- Plain bearing for the tilt hinge of a site lifter, two per machine, 120 a year.
- Housing: a steel lug 19 mm thick with a reamed 24 mm bore. A greaseway enters the bore from below, at mid-thickness.
- Shaft: ground steel, 19.88 mm, swinging through 90 degrees a few dozen times a day.
- A second lug, fixed to the shaft, runs beside the outer face of the first with a gap of 2.45 mm. The two must not rub.
- Load: up to 16 kN across the shaft, with some side thrust.
- Rain and dust; greased by hand at service.

Slow swinging under a high load suits greased phosphor bronze. Over a 20 mm bore 21 mm long, 16 kN gives 16,000/(20 × 21) = 38 MPa.

The outside is turned to 24.06 mm, a press fit in the 24 mm housing. Pressing closes the bore by about as much, from 20.00 to 19.94 mm, which leaves 0.06 mm on the shaft without reaming the bronze again. Seat and bore are turned in one chucking, so they are concentric. The leading end tapers over its last millimetre to start squarely in the lug.

A flange of 32 × 2 mm takes the side thrust and fills the gap between the lugs, less 0.45 mm of play. A 3 mm hole 9.5 mm from the flange meets the greaseway; the bush has to be pressed in with this hole facing down.

The part in CadQuery (millimetres):

```python
"""Bush."""

import cadquery as cq

T19 = 19.05
PIN_BORE = 20
BUSH_D = 24.06
BUSH_LONG = 19
BUSH_FLANGE_D = 32
BUSH_FLANGE = 2


def turned(*profile):
    """The outline (r, z), revolved about z."""
    return cq.Workplane("XZ").polyline(profile).close().revolve(360, (0, 0, 0), (0, 1, 0))


bush = turned((PIN_BORE / 2, -BUSH_FLANGE), (BUSH_FLANGE_D / 2, -BUSH_FLANGE), (BUSH_FLANGE_D / 2, 0), (BUSH_D / 2, 0),
              (BUSH_D / 2, BUSH_LONG - 1), (BUSH_D / 2 - 0.4, BUSH_LONG), (PIN_BORE / 2, BUSH_LONG))
grease_hole = cq.Workplane("YZ", origin=(0, 0, T19 / 2)).circle(3 / 2).extrude(BUSH_D / 2)

result = bush.cut(grease_hole)  # lets the grease through
```
